One screw holds the terminal cover of a transformer and carries the utility's seal. Datum: the seat under its head, on the axis.

- Passes a 4.4 mm hole and runs in an M4 nut, which lies from 5.3 to 8.5 mm below the seat. The space is free to 16 mm below.
- Turned by fingers or a flat screwdriver.
- The seat lies in a recess 25.6 mm wide, 6.1 mm below the cover's top, and the head must not rise above that top.
- A sealing wire crosses the recess through holes 2.3 mm above the seat and must stop the screw from being turned unnoticed.
- Indoor use without maintenance; 50,000 a year.

Fingers need a knob, so the head is 7 mm across and 5 mm high, 1.1 mm below the cover's top. It has a straight knurl of 32 grooves and a slot 1 mm wide and 1.3 mm deep for a screwdriver.

A 1.5 mm hole crosses the head 2.1 mm above the seat, close to the height of the sealing wire, which bends to enter it at whatever angle the screw stops. It leaves 0.85 mm of metal below the slot.

The shank is 12 mm long and reaches 3.5 mm past the nut, so the whole nut carries. The first 1.5 mm under the head is left for thread run-out, and the tip has a 0.5 mm chamfer to find the nut.

Brass C260 suits cold heading and rolling of thread and knurl, with little waste. The cross hole is drilled afterwards, and nickel plating keeps the screw bright.

CAD program (CadQuery, mm):

```python
"""Cover screw."""

import cadquery as cq

THREAD_D = 4
KNOB_D, KNOB_H, KNOB_EDGE = 7, 5, 0.3
KNURLS, KNURL_DEPTH = 32, 0.25
SLOT_W, SLOT_DEPTH, WIRE_HOLE, WIRE_HOLE_Z = 1, 1.3, 1.5, 2.1
KNOB_SHANK = 12
TIP_CHAMFER = 0.5

knob = cq.Workplane("XY").circle(KNOB_D / 2).extrude(KNOB_H).faces(">Z").chamfer(KNOB_EDGE)

# straight knurl
knurls = (
    cq.Workplane("XY")
    .polarArray(KNOB_D / 2, 0, 360, KNURLS)
    .polygon(4, 2 * KNURL_DEPTH)
    .extrude(KNOB_H)
)

slot = (
    cq.Workplane("XY", origin=(0, 0, KNOB_H - SLOT_DEPTH))
    .box(2 * KNOB_D, SLOT_W, SLOT_DEPTH, centered=(True, True, False))
)

# for the sealing wire
wire_hole = (
    cq.Workplane("XZ", origin=(0, 0, WIRE_HOLE_Z))
    .circle(WIRE_HOLE / 2)
    .extrude(KNOB_D, both=True)
)

shank = (
    cq.Workplane("XY")
    .circle(THREAD_D / 2)
    .extrude(-KNOB_SHANK)
    .faces("<Z")
    .chamfer(TIP_CHAMFER)
)

result = knob.cut(knurls).cut(slot).cut(wire_hole).union(shank)
```
